A cast keeper on an oven's side wall reaches an arm into the door's latch. Welded cabinets and doors differ a little in width, so the fitter needs packing under the keeper to set the arm's height.

- The arm is 4.5 mm thick and runs in a gap of 6.5 mm between the latch's base and its hook. After setting, at least 0.7 mm must be free on both sides.
- The usual packing is 1 mm high. It must go up and down from there.
- The keeper's foot is 27 × 120 mm and should rest on its whole area.
- Two M5 screws pass through, 51 mm above and below the foot's middle and 16.5 mm from its front edge.
- The keeper is also set forward or back by 2.5 mm, and the packing must not hinder this or show.
- It is wiped with water and alcohol.
- Make 1,200 a year, four for each oven.

The thickness is the real choice here. With the arm in the middle, 1 mm is free on each side. Steps of 0.5 mm leave it at most 0.25 mm off, so 0.75 mm stays free. Steps of 1 mm could leave only 0.5 mm, which is too little. Two shims make the usual 1 mm, and the fitter adds one or takes one out.

The outline repeats the keeper's foot, 27 × 120 mm with 3 mm corners. The casting is then borne all over and the shim stays hidden under it.

Both screw holes are slots 5.5 mm wide and 10.5 mm long, across the plate. The shim can therefore move with the keeper by 2.5 mm each way and stay flush with its edges.

I laser cut it from 304 sheet. It needs no bend and no coating, and it won't rust where cleaning water creeps in under the keeper.

CAD program (build123d, mm):

```python
"""Keeper shim, about the latch's pivot: x runs back, y up, z out from the side wall. The foot's front edge is at x = 28, its middle at y = -37."""

from build123d import *

BOTH = (-1, 1)
CUT = Mode.SUBTRACT
CLEAR = {3: 3.4, 4: 4.5, 5: 5.5, 6: 6.6, 8: 9}
DOOR_SETTING = 5
LATCH_L = 120
LATCH_T = 4
LATCH_DROP = 37
LATCH_SCREWS_APART = 102
LATCH_SCREW_X = -6
KEEPER_FROM = 28
KEEPER_W = 27
KEEPER_SCREW_X = 44.5
SHIM_T, SHIMS = 0.5, 2  # one more or less under a keeper brings its arm midway between latch base and hook
KEEPER_Z = SHIMS * SHIM_T
LATCH_HOLES, KEEPER_HOLES = ([Pos(x, s * LATCH_SCREWS_APART / 2 - LATCH_DROP, z + LATCH_T) for s in BOTH] for x, z in ((LATCH_SCREW_X, 0), (KEEPER_SCREW_X, KEEPER_Z)))


def slab(length, width, radius, z0, z1, mode=Mode.ADD, at=((0, 0),)):
    """Rectangles with round corners, from z0 to z1."""
    with BuildSketch(Plane.XY.offset(z0)) as sketch:
        with Locations(*at):
            RectangleRounded(length, width, radius)
    extrude(sketch.sketch, z1 - z0, mode=mode)


def slots(places, width, travel, depth):
    """A slot along x under each place, for a screw that is set by so much."""
    for at in places:
        with BuildSketch(Plane(at)) as sketch:
            SlotCenterToCenter(travel, width)
        extrude(sketch.sketch, -depth, mode=CUT)


def latch_plate(x0, width, z=0, thick=LATCH_T):
    slab(width, LATCH_L, 3, z, z + thick, at=[(x0 + width / 2, -LATCH_DROP)])


with BuildPart() as part:
    latch_plate(KEEPER_FROM, KEEPER_W, thick=SHIM_T)
    slots(KEEPER_HOLES, CLEAR[5], DOOR_SETTING, KEEPER_Z + LATCH_T)

result = part.part
```
